- This part joins two carbon tubes of a telescopic pole, locks the inner one at any length by hand, and stops it from being pulled out by accident.
- Datum: the front end of the outer tube, on the pole's axis.
- Outer tube: 40 mm outside, 36 mm bore. Behind the datum, 150 mm of it is free.
- Inner tube: 34 mm outside, slides forward through the datum. A guide ring bonded to it, 35.8 mm outside and 34.1 mm inside with 0.3 mm chamfers, reaches the datum at full length and must stop there.
- Hand lever: bought, M6 × 20 stud, 63 mm arm.
- Ahead of the datum, anything over 30 mm long costs too much travel.
- Load: 300 N along the pole, without slip.
- For service, the inner tube must come out forwards.
- Outdoors, wet and gritty. 100 a year.

Two grips are needed: a lasting one on the outer tube and a quick one on the inner. One milled 6061 piece holds both, bored from one side so that they line up.

The rear bore, 40.1 mm, takes 60 mm of the outer tube. Two M4 screws in a foot below clamp it. At 1.5 N m they pull 3,750 N together, which holds up to 2π × 3,750 × 0.15 = 3.5 kN. Slackened, the collar comes off forwards with the inner tube; a bonded one would not.

At the tube's end the bore steps down to 34.1 mm. This shoulder stops the guide ring. Between the ring's chamfers 27 mm² bear, so 300 N gives 11 MPa.

The front ring is slit on top, and a 2 mm cross cut frees its upper half from the stiff sleeve. The lever can then draw it shut. Holding 300 N takes only about 320 N in its screw, besides what bends the ring.

The collar ends 25 mm ahead of the tube.

CAD program (build123d, mm):

```python
"""Rear lock collar. x runs forward along the pole's axis from the collar's rear end, and z upward; the front end of the outer tube, the datum, lies at x = 60."""

import math
from dataclasses import dataclass
from build123d import *

FORE = (1, 0, 0)
LEAD_IN = 0.5
SLIP = 0.1
SLIT = 2
COARSE = {2: 0.4, 2.5: 0.45, 3: 0.5, 4: 0.7, 5: 0.8, 6: 1, 8: 1.25, 10: 1.5, 12: 1.75}
CLEAR = {2.5: 2.9, 3: 3.4, 4: 4.5, 5: 5.5, 6: 6.6}
REAR_D = 40
MIDDLE_D = 34
COLLAR_L, COLLAR_SOCKET, COLLAR_SLEEVE, COLLAR_LUG_W, COLLAR_LUG_TOP, LEVER_X, LEVER_W = 85, 60, 63, 20, 38, 75, 31
COLLAR_FOOT_L, COLLAR_FOOT_B, COLLAR_FOOT_H, COLLAR_SCREWS_X, COLLAR_SAW_X, SAW_D = 36, 14, 13, (9, 27), 30, 63  # the clamp under the collar


def polar(r, angle):
    return r * math.cos(math.radians(angle)), r * math.sin(math.radians(angle))


@dataclass
class Drilling:
    """A hole that starts at a point and runs along a direction; how: drill, ream or tap; sink: a counterbore's diameter and depth."""

    at: tuple
    along: tuple
    d: float
    depth: float
    how: str = "drill"
    through: bool = False
    sink: tuple = ()
    fine: float = 0

    @property
    def pitch(self):
        return self.fine or COARSE[self.d]

    @property
    def core(self):
        return self.d - self.pitch if self.how == "tap" else self.d - 0.2 if self.how == "ream" else self.d

    @property
    def core_depth(self):
        return self.depth + (0 if self.through or self.how == "drill" else 2 * self.pitch if self.how == "tap" else 0.7)

    def place(self, lift=0):
        """Where a screw's head bears, lift above the mouth."""
        return facing(self.at, -Vector(self.along)) * Pos(0, 0, lift - (self.sink[1] if self.sink else 0))


def facing(at, way):
    return Location(Plane(origin=at, z_dir=way))


def chamfered(points):
    """The corners (a, b) or (a, b, chamfer) of a closed outline, with the chamfers cut."""
    corners = []
    for before, (a, b, *cut), after in zip(points[-1:] + points[:-1], points, points[1:] + points[:1]):
        here = Vector(a, b)
        corners += [here + (Vector(*p[:2]) - here).normalized() * cut[0] for p in (before, after)] if cut else [here]
    return [(p.X, p.Y) for p in corners]


def half_section(*points, on=Plane.XZ):
    """The sketch of a turned shape, from its corners (diameter, z) or (diameter, z, chamfer)."""
    with BuildSketch(on) as sketch:
        with BuildLine():
            Polyline(*chamfered([(d / 2, *rest) for d, *rest in points]), close=True)
        make_face()
    return sketch.sketch


def outline(*spots, on=Plane.XY):
    """A sketch through spots, anticlockwise: a corner (x, y), a rounded corner (x, y, r), or a lobe ((x, y), r) round a centre; r < 0 is a bay."""
    lobes = [(Vector(*s[0]), s[1]) if isinstance(s[0], tuple) else (Vector(*s[:2]), 0) for s in spots]
    ways = [Vector(*polar(1, math.degrees(math.atan2((b - a).Y, (b - a).X) + math.asin((ra - rb) / (b - a).length)))) for (a, ra), (b, rb) in zip(lobes, lobes[1:] + lobes[:1])]
    arcs = []
    for spot, (centre, r), come, go in zip(spots, lobes, ways[-1:] + ways[:-1], ways):
        if r:
            arcs.append((centre + Vector(come.Y, -come.X) * r, centre + Vector(go.Y, -go.X) * r, come))
        else:
            back = spot[2] * math.tan(math.radians(come.get_angle(go)) / 2) if len(spot) == 3 else 0
            arcs.append((centre - come * back, centre + go * back, come))
    with BuildSketch(on) as sketch:
        with BuildLine():
            for (start, end, way), following in zip(arcs, arcs[1:] + arcs[:1]):
                if (end - start).length > 1e-6:
                    TangentArc(start, end, tangent=way)
                Line(end, following[0])
        make_face()
    return sketch.sketch


def oblong(x0, x1, y0, y1, r=0, on=Plane.XY):
    return outline((x0, y0, r), (x1, y0, r), (x1, y1, r), (x0, y1, r), on=on)


def discs(d, *centres, on=Plane.XY):
    with BuildSketch(on) as sketch:
        with Locations(*(centres or [(0, 0)])):
            Circle(d / 2)
    return sketch.sketch


def across(x):
    return Plane.YZ.offset(x)


def bore(at, way, *points):
    """Cuts a stepped bore, given as for half_section, whose z runs from at along way."""
    frame = Plane(origin=at, z_dir=way)
    revolve(half_section(*points, on=Plane(at, frame.x_dir, -frame.y_dir)), Axis(at, way), mode=Mode.SUBTRACT)


def mouth(d, z=0, inward=1, size=LEAD_IN):
    """The corners of a bore's lead-in."""
    return (d + 2 * size, z), (d, z + inward * size)


def drill(holes):
    """Cuts Drillings: a thread at its major diameter, and a blind hole with the drill's point."""
    for h in holes:
        start = ((h.sink[0], 0), (h.sink[0], h.sink[1]), (h.d, h.sink[1])) if h.sink else mouth(h.d, size=0.3) if h.how == "ream" else ((h.d, 0),)
        pilot = ((h.core, h.depth), (h.core, h.core_depth)) if h.core_depth > h.depth else ()
        bore(h.at, h.along, (0, 0), *start, (h.d, h.depth), *pilot, (0, h.core_depth + (0 if h.through else 0.3 * h.core)))


def pinch(x, z, lug_b, m, side=-1, slit=SLIT):
    """The hole of a screw that draws a slit shut: clear in the first lug, tapped in the second."""
    return [Drilling((x, side * lug_b / 2, z), (0, -side, 0), CLEAR[m], (lug_b - slit) / 2, through=True),
            Drilling((x, side * lug_b / 2, z), (0, -side, 0), m, lug_b, "tap", True)]


def lugged(d, *lugs, on=Plane.XY, root=4.5):
    """A round sketch with lugs (angle, width, reach), blended in for the cutter."""
    with BuildSketch(on) as sketch:
        Circle(d / 2)
        for angle, width, reach in lugs:
            Rectangle(reach, width, rotation=angle, align=(Align.MIN, Align.CENTER))
        corners = sketch.vertices()
        roots = [v for v in corners if abs(math.hypot(v.X, v.Y) - d / 2) < 1e-4 and sum(e.geom_type == GeomType.LINE and e.distance_to(v) < 1e-4 for e in sketch.edges())]
        tips = [Vector(v) for v in corners if math.hypot(v.X, v.Y) > d / 2 + 1e-3]
        fillet(roots, root)
        fillet([v for v in sketch.vertices() if any((Vector(v) - t).length < 1e-4 for t in tips)], 1.5)
    return sketch.sketch


COLLAR_HOLES = pinch(LEVER_X, LEVER_W, COLLAR_LUG_W, 6, side=1)


def collar_pinch(outer):
    return [h for x in COLLAR_SCREWS_X for h in pinch(x, -outer / 2 - 8.5, COLLAR_FOOT_B, 4, side=1)]


def collar_saw(outer):
    """How far below the axis the middle of the slitting saw runs."""
    return outer / 2 - 4 + SAW_D / 2


outer = REAR_D
inner = MIDDLE_D

with BuildPart() as part:
    extrude(discs(outer + 5, on=across(0)), COLLAR_SLEEVE)
    extrude(lugged(outer + 5, (270, COLLAR_FOOT_B, outer / 2 + COLLAR_FOOT_H), on=across(0)), COLLAR_FOOT_L)
    extrude(lugged(inner + 7, (90, COLLAR_LUG_W, COLLAR_LUG_TOP), on=across(COLLAR_SLEEVE)), COLLAR_L - COLLAR_SLEEVE)
    bore((0, 0, 0), FORE, (0, 0), *mouth(outer + SLIP), (outer + SLIP, COLLAR_SOCKET), (inner + SLIP, COLLAR_SOCKET), *mouth(inner + SLIP, COLLAR_L, -1)[::-1], (0, COLLAR_L))
    extrude(oblong(-outer, outer, 0, outer + 10, on=across(COLLAR_SLEEVE)), SLIT, mode=Mode.SUBTRACT)
    extrude(oblong(-SLIT / 2, SLIT / 2, 0, outer + 10, on=across(COLLAR_SLEEVE)), COLLAR_L, mode=Mode.SUBTRACT)
    with BuildSketch(Plane.XZ):
        with Locations((0, -collar_saw(outer))):
            SlotCenterToCenter(2 * COLLAR_SAW_X, SAW_D)
    extrude(amount=SLIT / 2, both=True, mode=Mode.SUBTRACT)
    drill(COLLAR_HOLES + collar_pinch(outer))

result = part.part
```
